One soft closure must keep licks and splashes out of a cat ball's charging pocket, pass a thumb's press to the switch below, and stay attached under a 15 N pull; 200,000 a year. The pocket, measured from the centre of the 20.5 mm radius ball, has a floor at Z 16.2, 1.1 thick, and a wall of 16 round lobes with a tip radius of 9.46; a 3.3 mm hole goes through the floor at X -6.8, and at ±45 degrees two recesses, 3.4 wide and 0.65 high, reach under the wall to radius 10.2. Inside stand a USB-C mouth, 2.56 x 8.34 in a shell 3.16 x 8.94, at X 5.9 and Z 18.1 with its tongue 1.0 lower, and on the axis a switch stem topped at Z 16.6 (2.5 N, 0.25 travel) within a hard collar, 3.4 in bore, that ends at Z 17.7.

Sealing, bending and pressing in one piece ask for silicone, transfer-moulded and fed through the tether's tail, where no scar shows.

- **Seal:** a bead all round stands 0.3 mm proud. The flap has 0.06 mm of play, so the bead presses 0.24 mm into the wall. A bung, 0.45 mm oversize and 0.9 deep, fills the USB mouth and ends just over its tongue.
- **Hold:** two lips, 3.2 wide and 0.7 out, catch in the recesses.
- **Tether:** a 3.2 mm neck carries 15 N at 1.9 MPa. Its 4.5 mm head bears on the rim of the 3.3 hole, but its hold isn't shown yet: 15 N on that 7.4 mm² shoulder is 2.0 MPa, which may squeeze soft silicone through. First mouldings must hold 15 N, dry and wet, before release; if a head slips, it must be made wider. The tail, moulded 10 mm long, draws the head through and is snipped to the 0.2 mm stub drawn here.
- **Press:** the dome is 1.3 mm thick over a hollow. A 2.2 mm pip hangs 0.3 mm above the stem. It is soft and long enough to give until the dome lands on the collar.

A power symbol, sunk 0.4 mm, shows where to press.

CAD program (build123d, mm):

```python
"""Flap."""

import math
from build123d import *

BALL_R = 20.5
ROOT_R = 0.4
LEAD_IN = 0.3
PLAY = 0.05
FLOOR_Z, FLOOR = 16.2, 1.1  # floor of the flap's pocket
LOBES, LOBE_TIP_R, LOBE_R, LOBE_NOTCH_R = 16, 9.4, 2.4, 0.7
FLAP_EDGE_R = 0.2
FLAP_WALL, FLAP_HOLLOW_R = 1.3, 7.6
SYMBOL_R, SYMBOL_W, SYMBOL_GAP, SYMBOL_DEPTH = 3.2, 0.75, 26, 0.4
SYMBOL_BAR, SYMBOL_ROOT_R, SYMBOL_EDGE_R = (-1.9, 4.3), 0.25, 0.1
TETHER_X, TETHER_D, TETHER_ROOT_D = -6.8, 3.2, 4.2
BARB_D, BARB_LAND, BARB_CONE = 4.5, 0.9, 1.1
TAIL_D = 2.6
TAIL_STUB = 0.2
LIP_ANGLE, LIP_W, LIP_OUT, LIP_H = 45, 3.2, 0.7, 0.6
SEAL_Z, SEAL_H, SEAL_LAND, SEAL_OUT = 17.1, 0.5, 0.2, 0.3  # a bead all round, over the lips, that presses on the pocket's wall
PIP_D, PIP_PLAY, PIP_DRAFT = 2.2, 0.3, 5
BUNG_DEPTH, BUNG_GRIP = 0.9, 0.45
BOARD_T = 0.8
BOARD_Z = 10.8
BOARD_TOP = BOARD_Z + BOARD_T
USB_X = 5.9
USB_H = 6.5
USB_MOUTH = (2.56, 8.34)
USB_WINDOW = (3.6, 9.3)
SWITCH_H = 5.0


def polar(r, angle):
    return r * math.cos(math.radians(angle)), r * math.sin(math.radians(angle))


def leg(radius, other):
    """The second coordinate of a point on a circle."""
    return math.sqrt(radius**2 - other**2)


def level(z):
    return Plane.XY.offset(z)


def oval(size):
    """An outline with round ends, long along Y."""
    return SlotOverall(size[1], size[0], rotation=90)


def scallops(play=0.0):
    """The flap's outline: round lobes, with round notches between them."""
    pitch, centre_r = 360 / LOBES, LOBE_TIP_R - LOBE_R
    along, across = polar(centre_r, pitch / 2)
    notch_r = along + leg(LOBE_R + LOBE_NOTCH_R, across)
    lobe, notch = Vector(centre_r, 0), Vector(polar(notch_r, pitch / 2))
    meet = lobe + (notch - lobe).normalized() * (LOBE_R + play)
    with BuildSketch() as outline:
        with BuildLine():
            for k in range(LOBES):
                before, after, following = (p.rotate(Axis.Z, a * pitch) for p, a in ((Vector(meet.X, -meet.Y), k), (meet, k), (Vector(meet.X, -meet.Y), k + 1)))
                ThreePointArc(before, polar(LOBE_TIP_R + play, k * pitch), after)
                ThreePointArc(after, polar(notch_r - LOBE_NOTCH_R + play, (k + 0.5) * pitch), following)
        make_face()
    return outline.sketch


def power_symbol():
    with BuildPart() as symbol:
        with BuildSketch(level(FLOOR_Z)):
            SlotArc(CenterArc((0, 0), SYMBOL_R, 90 + SYMBOL_GAP, 360 - 2 * SYMBOL_GAP, mode=Mode.PRIVATE), SYMBOL_W)
            with Locations((0, sum(SYMBOL_BAR) / 2)):
                oval((SYMBOL_W, SYMBOL_BAR[1] - SYMBOL_BAR[0]))
        extrude(amount=BALL_R - FLOOR_Z + 1)
        Sphere(BALL_R - SYMBOL_DEPTH, rotation=(0, 90, 0), mode=Mode.SUBTRACT)
        fillet(symbol.faces().filter_by(GeomType.SPHERE).edges(), SYMBOL_ROOT_R)
    return symbol.part


def flap_hollow():
    """The room under the flap's dome, with the seat for the socket."""
    mouth_z = BOARD_TOP + USB_H
    with BuildPart() as hollow:
        with BuildSketch(level(FLOOR_Z)):
            Circle(FLAP_HOLLOW_R)
            with Locations((TETHER_X, 0)):
                Circle(TETHER_ROOT_D / 2, mode=Mode.SUBTRACT)
        extrude(amount=BALL_R - FLOOR_Z)
        Sphere(BALL_R - FLAP_WALL, rotation=(0, 90, 0), mode=Mode.INTERSECT)
        with BuildSketch(level(FLOOR_Z)):
            with Locations((USB_X, 0)):
                oval(USB_WINDOW)
        extrude(amount=BALL_R - FLOOR_Z, mode=Mode.SUBTRACT)
        with BuildSketch(level(FLOOR_Z)):
            with Locations((USB_X, 0)):
                oval(USB_WINDOW)
        extrude(amount=mouth_z - FLOOR_Z)
    return hollow.part


def lip_outline(play=0.0):
    """One lip in plan: it follows its lobe."""
    with BuildSketch() as outline:
        with Locations((LOBE_TIP_R - LOBE_R, 0)):
            Circle(LOBE_R + LIP_OUT + play)
        with Locations((LOBE_TIP_R - 1 + play, 0)):
            Rectangle(LOBE_R, LIP_W + 2 * play, align=(Align.MIN, Align.CENTER), mode=Mode.INTERSECT)
    return outline.sketch


tail = TAIL_STUB

under_z, mouth_z, dome_z = FLOOR_Z - FLOOR - PLAY, BOARD_TOP + USB_H, BALL_R - FLAP_WALL + 0.2
pip_z, tail_z = BOARD_TOP + SWITCH_H + PIP_PLAY, under_z - BARB_LAND - BARB_CONE
with BuildPart() as flap:
    extrude(level(FLOOR_Z) * scallops(), amount=BALL_R - FLOOR_Z + 1)
    fillet(flap.edges().group_by(Axis.Z)[0], ROOT_R)
    Sphere(BALL_R, rotation=(0, 90, 0), mode=Mode.INTERSECT)
    fillet(flap.faces().filter_by(GeomType.SPHERE)[0].edges(), FLAP_EDGE_R)
    # The seal keeps licks and splashes out of the pocket
    rings = ((-SEAL_H, -PLAY), (-SEAL_LAND, SEAL_OUT), (SEAL_LAND, SEAL_OUT), (SEAL_H, -PLAY))
    loft([level(SEAL_Z + height / 2) * scallops(out) for height, out in rings], ruled=True)
    add([power_symbol(), flap_hollow()], mode=Mode.SUBTRACT)
    fillet([edge for wire in flap.faces().filter_by(GeomType.SPHERE).sort_by(SortBy.AREA)[-1].inner_wires() for edge in wire.edges()], SYMBOL_EDGE_R)
    # Two lips catch under the pocket's wall
    with BuildPart(mode=Mode.PRIVATE) as lip:
        extrude(level(FLOOR_Z) * lip_outline(), amount=LIP_H)
        chamfer(lip.edges().group_by(Axis.Z)[0].filter_by(GeomType.CIRCLE), LEAD_IN)
    add([lip.part.rotate(Axis.Z, side * LIP_ANGLE) for side in (1, -1)])
    # The pip presses the switch, and is long enough to give when the ball lands on it
    with BuildSketch(level(pip_z)):
        Circle(PIP_D / 2)
    extrude(amount=dome_z - pip_z, taper=-PIP_DRAFT)
    # The bung is squeezed into the USB Type-C mouth, and ends over its tongue
    with BuildSketch(level(mouth_z)):
        with Locations((USB_X, 0)):
            oval([size + BUNG_GRIP for size in USB_MOUTH])
    extrude(amount=-BUNG_DEPTH)
    chamfer(flap.faces().sort_by_distance((USB_X, 0, mouth_z - BUNG_DEPTH))[0].edges(), LEAD_IN)
    # Barbed tether with the stub of its pull tail, as snipped; the tail is moulded 10 mm long
    with BuildSketch(Plane.XZ.shift_origin((TETHER_X, 0, 0))):
        neck, barb = TETHER_D / 2, BARB_D / 2
        head = [(TAIL_D / 2, tail_z), (barb, under_z - BARB_LAND), (barb, under_z), (neck, under_z)]
        Polygon((0, tail_z - tail), (TAIL_D / 2, tail_z - tail), *head, (neck, FLOOR_Z - LEAD_IN), (neck + LEAD_IN, FLOOR_Z), (0, FLOOR_Z), align=None)
    revolve(axis=Axis((TETHER_X, 0, 0), (0, 0, 1)))

result = flap.part
```
